The turntable of a small robot arm rotates on a greased track, 64 to 72 mm in diameter, and carries the shoulder servo; five are built a year. Heights are from its underside, sideways sizes from the waist axis. Below, a 21 mm servo horn lies flat against it, with four 8 mm tapping screws on a 7.5 mm radius. A keeper ring locates by two 4 mm pegs, 2.6 mm high, 20.5 mm fore and aft, and its four 3 mm screws, on a 29 mm square, enter 5.6 mm. The shoulder axis lies crosswise 47.2 mm up. Its servo has a 40.4 × 20 mm case, 54.5 mm ears, and 10 mm of case above the ears' underside, which lies 1 mm right. Within 36 mm of the shoulder axis the upper arm sweeps past 13 mm to the right; farther out it reaches across above the tower, to 2 mm left, and it swings 90° each way from upright. A flat, louvred cover closes the left at 26.2 mm; its four 2.5 × 10 mm screws lie 26 mm fore and aft at 9.5 mm up, and 17.3 mm fore and aft at the height of the shoulder axis. The arm applies 0.6 N·m.

Disc and tower are one PLA print, so no joint lies between shoulder and track. The disc goes on the bed, which gives the running face its flatness.

The disc is 88 mm across and 4.8 mm thick, and covers the track with 8 mm to spare. Inside the tower the floor is 6.8 mm: the horn's screws enter 5.5 mm and must not come through. Two keeper screws fall beside the tower, so bosses give them the same depth.

The tower spreads from a round head of 21 mm radius to a 64 mm foot. The arm's tilting moment is the same at every height, and the wide foot hands it to the thinner disc with less stress. The servo goes in from the open left side and its ears lie against a 7.5 mm right wall, which takes their screws. That wall ends 11 mm out, 2 mm short of the upper arm. Supports under the roof come out by the open side. A 6.4 mm hole in the top vents the servo.

The part in CadQuery (millimetres):

```python
"""Turntable."""

import math
import cadquery as cq

SLIP = 0.25  # a side, round a bought part in a printed pocket
WALL = 1.8  # printed shells and covers
EDGE = 0.6  # chamfer on outer edges and lead-ins
EAR_PILOT, SMALL_PILOT = 2.2, 1.7  # for tapping screws 2.9 and 2.2
COVER_SCREW = (2.5, 10)
LID_PILOT, COVER_PILOT = 2.2, 1.8


class BIG:
    length, width, axis, up, ear_t = 40.4, 20, 10.1, 10, 2.5
    hole_x, hole_y = 49.5, (-5, 5)
    horn_r, horn_holes, horn_turn, access = 7.5, 4, 45, 6.4


BASE_H = 48
TRACK_H = 0.8
KEEPER_R = 26
KEEPER_BORE = 30
KEEPER_PITCH = 29
KEEPER_BOSS_D = 7
KEEPER_SCREWS = [(sx * KEEPER_PITCH / 2, sy * KEEPER_PITCH / 2) for sx in (-1, 1) for sy in (-1, 1)]
KEEPER_PEGS, PEG_D, PEG_H = [(s * (KEEPER_BORE / 2 + KEEPER_R) / 2, 0) for s in (-1, 1)], 4, 2.6
TABLE_Z = BASE_H + TRACK_H  # its underside, above the robot's chassis
TABLE_R, TABLE_T = 44, 4.8
SHOULDER_H = 96  # shoulder axis, above the robot's chassis
TOWER_AXIS = SHOULDER_H - TABLE_Z
JOINT_R = 21  # head of the tower
TOWER_FOOT, TOWER_LEFT, TOWER_RIGHT = 32, -28, 11
TOWER_FLOOR = TABLE_T + 2  # thick enough for the horn's screws
TOWER_ROOM = [(22, TOWER_FLOOR), (14, TOWER_AXIS - 6), (14, TOWER_AXIS + 11), (7.5, TOWER_AXIS + 17.5)]  # half of it
TOWER_SCREWS = [(s * x, z) for s in (-1, 1) for x, z in ((26, 9.5), (17.3, TOWER_AXIS))]
SHOULDER_SERVO_Y = TOWER_RIGHT - BIG.up


def side(y):
    """The plane at y, in which a sketch is drawn as (x, z). It faces -y."""
    return cq.Workplane("XZ", origin=(0, y, 0))


def both_sides(half):
    return [*half, *[(-x, y) for x, y in reversed(half)]]


def polar(r, degrees):
    return r * math.cos(math.radians(degrees)), r * math.sin(math.radians(degrees))


def servo_middle(servo):
    return servo.axis - servo.length / 2


def ear_holes(servo):
    return [(servo_middle(servo) + s * servo.hole_x / 2, y) for s in (-1, 1) for y in servo.hole_y]


def horn_holes(servo):
    return [polar(servo.horn_r, servo.horn_turn + k * 360 / servo.horn_holes) for k in range(servo.horn_holes)]


SHOULDER_SERVO = cq.Plane(origin=(0, SHOULDER_SERVO_Y, TOWER_AXIS), xDir=(0, 0, 1), normal=(0, 1, 0))


def tower_outline(plane, foot=TABLE_T):
    """A round head on flanks that spread down to the turntable."""
    reach = math.hypot(TOWER_FOOT, TOWER_AXIS - TABLE_T)
    rise = math.degrees(math.acos(JOINT_R / reach) - math.atan2(TOWER_AXIS - TABLE_T, TOWER_FOOT))
    x, z = polar(JOINT_R, rise)
    return (
        plane.moveTo(x, TOWER_AXIS + z)
        .threePointArc((0, TOWER_AXIS + JOINT_R), (-x, TOWER_AXIS + z))
        .lineTo(-TOWER_FOOT, foot)
        .lineTo(TOWER_FOOT, foot)
        .close()
    )


wall, open_side = SHOULDER_SERVO_Y + BIG.ear_t, TOWER_LEFT + WALL

tower = (
    tower_outline(side(TOWER_RIGHT))
    .extrude(TOWER_RIGHT - open_side)
    .faces(">Y").edges("not <Z").chamfer(EDGE)
)
# room for the shoulder servo, whose ears lie against the right wall
tower = tower.cut(side(wall).polyline(both_sides(TOWER_ROOM)).close().extrude(wall - open_side))
tower = tower.cut(
    cq.Workplane(SHOULDER_SERVO)
    .center(servo_middle(BIG), 0)
    .rect(BIG.length + 2 * SLIP, BIG.width + 2 * SLIP)
    .extrude(BIG.up)
)
tower = tower.cut(cq.Workplane(SHOULDER_SERVO).pushPoints(ear_holes(BIG)).circle(EAR_PILOT / 2).extrude(BIG.up))
tower = tower.cut(side(open_side).pushPoints(TOWER_SCREWS).circle(COVER_PILOT / 2).extrude(-COVER_SCREW[1]))

table = cq.Workplane("XY").circle(TABLE_R).extrude(TABLE_T).edges("%CIRCLE").chamfer(EDGE).union(tower)
# the tower's vent
table = table.cut(cq.Workplane("XY", origin=(0, 0, TOWER_AXIS)).circle(BIG.access / 2).extrude(JOINT_R))
table = table.cut(cq.Workplane("XY").pushPoints(horn_holes(BIG)).circle(SMALL_PILOT / 2).extrude(TOWER_FLOOR))
# bosses for the two keeper screws that lie beside the tower
table = table.union(
    cq.Workplane("XY")
    .pushPoints([(x, y - KEEPER_BOSS_D / 2) for x, y in KEEPER_SCREWS if y > TOWER_RIGHT])
    .slot2D(2 * KEEPER_BOSS_D, KEEPER_BOSS_D, 90)
    .extrude(TOWER_FLOOR)
)
table = table.cut(cq.Workplane("XY").pushPoints(KEEPER_SCREWS).circle(LID_PILOT / 2).extrude(TOWER_FLOOR))
table = table.cut(cq.Workplane("XY").pushPoints(KEEPER_PEGS).circle(PEG_D / 2 + SLIP).extrude(PEG_H + EDGE))

result = table
```
